- Carries a crawler's rubber tyre and takes drive from the axle. 240 a year.
- Datum: the hub's inner face; z points outward along the axle.
- It must fit two seats. Seat A, a spacer: 62.85 mm pilot to z 7.5, 38 mm nose to z 16.5, hexagon 12.9 across flats and 14.6 across corners to z 23.5, with a 0.8 mm chamfer at its end; it bears on the hub at z 0, over 72 mm diameter.
- Seat B, the bare axle: a fixed 59 mm flange to z 4, with screw heads on it to z 7, and a fixed 38 mm nose to z 16.5, which the hub turns round; hexagon 12.9 from z 17 to 24, then a 12.8 mm tip that bears at z 26.
- One central M6 screw holds it, under a washer of 16.9 x 5 that must lie flush at z 45.
- The tyre is cured onto it: 150 mm outside, from z 5 to 45.
- Peak torque 9.3 N m; wet, gritty sewage.

Two seats have to fit one socket, so the bore steps down to suit both: 63 mm to z 8, 39 mm to z 17, then a 13 mm hexagon to z 24 and a floor at z 26. On the bare axle, the 39 mm step runs 0.5 mm clear of the fixed nose and keeps out coarse grit.

Almost everything is round, so the hub is turned from 6061 and the hexagon is broached. The chamfers leave 5.4 mm of the spacer's hexagon in contact. Spread evenly over the flanks there, 9.3 N m presses on them with about 55 MPa, well within what 6061-T6 bears. Anodising protects it from the sewage.

The rim is 100 mm in diameter and 27 mm wide, which leaves 25 mm of rubber under the tread. In front of it the hub narrows to 54 mm, so the rubber also bonds to the rim's front face and round the nose. The inner neck is 72 mm, matching the spacer's face, with a wall of 4.5 mm round the pilot. A 17 mm recess sinks the washer flush.

The part in CadQuery (millimetres):

```python
"""Hub. Here z is the distance from the middle of the crawler: the hub's inner face, the brief's datum, lies at z = 88."""

from math import sqrt
import cadquery as cq

CLEAR = {2: 2.4, 2.5: 2.9, 3: 3.4, 4: 4.5, 5: 5.5, 6: 6.6}
LEAD = 0.5
FLANK = 63
HEX = 13
HEX_PILOT = 13.2
HEX_X = 82
HEX_END = 89
AXLE_END = 91
CARRIER_FLANGE_T = 6
CARRIER_NOSE = 38
SPACER_X, SPACER_D, SKIRT_BORE, HUB_X, TYRE_IN, RIM_OUT, TYRE_OUT = 65, 72, 63, 88, 93, 120, 133
SPACER_T = HUB_X - SPACER_X
SKIRT_END = FLANK + CARRIER_FLANGE_T + 4
RIM_D, HUB_CAP_D, WASHER_D, WASHER_T = 100, 54, 17, 5


def wheel_socket(out=0):
    """The hollow that runs close round a seal carrier, as a labyrinth, and takes an axle's hexagon. Spacer and hub both have it, so a wheel also goes straight onto its axle"""
    pilot_r, nose_r, skirt_r = HEX_PILOT / 2, (CARRIER_NOSE + 1) / 2, SKIRT_BORE / 2
    hexagon = (
        cq.Workplane("XY", origin=(0, 0, HEX_X + out))
        .polygon(6, 2 * HEX / sqrt(3))
        .extrude(HEX_END - HEX_X)
    )
    return (
        cq.Workplane("XZ", origin=(0, 0, out))
        .polyline([
            (0, AXLE_END),
            (pilot_r, AXLE_END),
            (pilot_r, HEX_X + 1),
            (pilot_r + 1, HEX_X),
            (nose_r, HEX_X),
            (nose_r, SKIRT_END + LEAD),
            (nose_r + LEAD, SKIRT_END),
            (skirt_r, SKIRT_END),
            (skirt_r, SPACER_X + LEAD),
            (skirt_r + LEAD, SPACER_X),
            (0, SPACER_X),
        ])
        .close()
        .revolve(360, (0, 0), (0, 1))
        .union(hexagon)
    )


hub = (
    cq.Workplane("XZ")
    .moveTo(CLEAR[6] / 2, HUB_X)
    .lineTo(SPACER_D / 2, HUB_X)
    .lineTo(SPACER_D / 2, TYRE_IN - 4.5)
    .tangentArcPoint((4.5, 4.5))
    .lineTo(RIM_D / 2, TYRE_IN)
    .lineTo(RIM_D / 2, RIM_OUT - 2)
    .lineTo(RIM_D / 2 - 2, RIM_OUT)
    .lineTo(HUB_CAP_D / 2 + 2, RIM_OUT)
    .tangentArcPoint((-2, 2))
    .lineTo(HUB_CAP_D / 2, TYRE_OUT)
    .lineTo(WASHER_D / 2 + 0.3, TYRE_OUT)
    .lineTo(WASHER_D / 2, TYRE_OUT - 0.3)
    .lineTo(WASHER_D / 2, TYRE_OUT - WASHER_T)
    .lineTo(CLEAR[6] / 2, TYRE_OUT - WASHER_T)
    .close()
    .revolve(360, (0, 0), (0, 1))
    .cut(wheel_socket(SPACER_T))
)

result = hub
```
